- Winds the cord that a curling finger draws out, and turns a potentiometer's shaft with it.
- Heights in mm from the bushing's shoulder.
- Shaft: 6 across, 18-tooth knurl, ends at 15; a 1 wide slot runs across it from 7.2 to the end.
- Fixed spring barrel inside: 23 across, top at 10.5. Spring's top at 10.3. Fixed rim below: 30.6 across, top at 6.7.
- Fixed cover outside: bore 29.4 up to 14.1, then 45° inward to a window 26.4 across from 15.6 to 16.1.
- Cord: 0.7 thick, leaving through a 3 mm hole centred at 9.8. Up to 61 mm must be drawn within 285° of turn. End knot 2.6 across.
- Torque up to 26 N mm. A finger may push the face with 20 N.
- Dry rooms to 35 °C; 100 a year.

Sixty-one millimetres in 285° needs a winding diameter of at least 24.5 mm. The barrel settles the rest: 23 mm, 0.4 mm of play and a 1.25 mm skirt give a core of 26.3 mm. The cord then winds at 27 mm and 61 mm takes 259°.

It is printed solid in PLA, face down, so the bore stands upright.

- **Grip on the shaft:** the bore is drilled to 5.9 mm, so the knurl bites whatever the printer does.
- **Torque:** two keys enter the shaft's slot. Each takes about 5 N on a root of 0.8 × 1.6 mm: 4 MPa in shear, and about 12 MPa in bending if it bears 0.4 mm out from the root.
- **Push:** a 0.5 mm lip bears on the shaft's end. A centred 20 N shears 9.3 mm², or 2.2 MPa, and the 0.6 mm end gaps stay open.
- **Cord's end:** the knot sits in a 3 mm pocket that opens toward the spring, with a 1.2 mm tunnel to the groove.

The flanges run 0.5 mm clear of the cover's bore and 0.4 mm clear of its sloping lip. The face carries two short grooves.

CAD program (CadQuery, mm):

```python
"""Spool."""

import cadquery as cq

LEAD_IN, RUNNING_GAP, END_GAP = 0.4, 0.4, 0.6  # chamfer at each seat; play round what turns, and at its ends
SHAFT_LENGTH = 15
SLOT_Z = 7.2
CUP_RIM_TOP = 6.7
BARREL_D = 23
BARREL_TOP = 10.5
STRIP_W = 3
SPRING_Z = SLOT_Z + 0.1
SEAT_D, SEAT_T = 5.2, 0.5  # the spool is pressed on until this lip bears on the shaft's end
SPOOL_FACE_D, SPOOL_FACE_Z = 25.4, SHAFT_LENGTH + SEAT_T
SPOOL_FLANGE_D = 28.4
CORE_D = 26.3
CORE_Z = (9, 12.8)
SPOOL_BACK_Z, SPOOL_FLOOR_Z = CUP_RIM_TOP + END_GAP, BARREL_TOP + END_GAP
HUB_D, HUB_Z = 12, SPRING_Z + STRIP_W + RUNNING_GAP
HUB_BORE, DRILLED_Z = 5.9, 13.4  # drilled to size as far as the keys; the 6 mm knurl bites it by 0.03 to 0.1
KEY_T, KEY_REACH = 0.8, 1.1  # the keys carry the torque
KNOT_AT, KNOT_ROOM, TUNNEL_D = 9.5, 3, 1.2
MARK_ANGLE, MARK_FROM, MARK_TO, MARK_W, MARK_DEPTH = 32, 4.5, 10.3, 1.2, 0.5
KNOT_D = 2.6
KNOT_Z = SPOOL_FLOOR_Z + KNOT_D / 2

flange, core, face = SPOOL_FLANGE_D / 2, CORE_D / 2, SPOOL_FACE_D / 2
room, floor = BARREL_D / 2 + RUNNING_GAP, SPOOL_FLOOR_Z
bore, seat, hub = HUB_BORE / 2, SEAT_D / 2, HUB_D / 2  # pressed on the 6 mm, 18-tooth knurled shaft
spool = (
    cq.Workplane("XZ")
    .polyline([
        (seat, SPOOL_FACE_Z), (seat, SHAFT_LENGTH), (bore, SHAFT_LENGTH),  # the lip on the shaft's end
        (bore, HUB_Z + LEAD_IN), (bore + LEAD_IN, HUB_Z), (hub, HUB_Z), (hub + floor - HUB_Z, floor),  # the hub
        (room, floor), (room, SPOOL_BACK_Z + LEAD_IN), (room + LEAD_IN, SPOOL_BACK_Z),  # over the spring
        (flange, SPOOL_BACK_Z), (flange, SPOOL_BACK_Z + 0.45), (core, CORE_Z[0]), (core, CORE_Z[1]), (flange, CORE_Z[1] + 0.3),  # the cord's groove
        (flange, SPOOL_FACE_Z - flange + face), (face, SPOOL_FACE_Z),
    ])
    .close()
    .revolve(360, (0, 0, 0), (0, 1, 0))
)

# two keys in the shaft's slot
root, tip = bore + LEAD_IN, bore - KEY_REACH
key = (
    cq.Workplane("YZ")
    .polyline([
        (root, DRILLED_Z), (bore, DRILLED_Z), (tip, DRILLED_Z + 2 * KEY_REACH / 3),  # clear of the drill's point
        (tip, SHAFT_LENGTH - seat + tip), (seat, SHAFT_LENGTH), (root, SHAFT_LENGTH),
    ])
    .close()
    .extrude(KEY_T / 2, both=True)
)
spool = spool.union(key).union(key.mirror("XZ"))

# the two grooves in its face
marks = (
    cq.Workplane("XY", origin=(0, 0, SPOOL_FACE_Z))
    .polarArray((MARK_FROM + MARK_TO) / 2, 90 + MARK_ANGLE, 360, 2)
    .rect(MARK_TO - MARK_FROM, MARK_W)
    .extrude(-MARK_DEPTH)
)
# pocket for the cord's inner knot
pocket = cq.Workplane("XY", origin=(KNOT_AT, 0, floor)).circle(KNOT_ROOM / 2).extrude(KNOT_D + 0.2)
# and its tunnel to the groove
tunnel = cq.Workplane("YZ", origin=(KNOT_AT, 0, KNOT_Z)).circle(TUNNEL_D / 2).extrude(flange - KNOT_AT)

result = spool.cut(marks).cut(pocket).cut(tunnel)
```
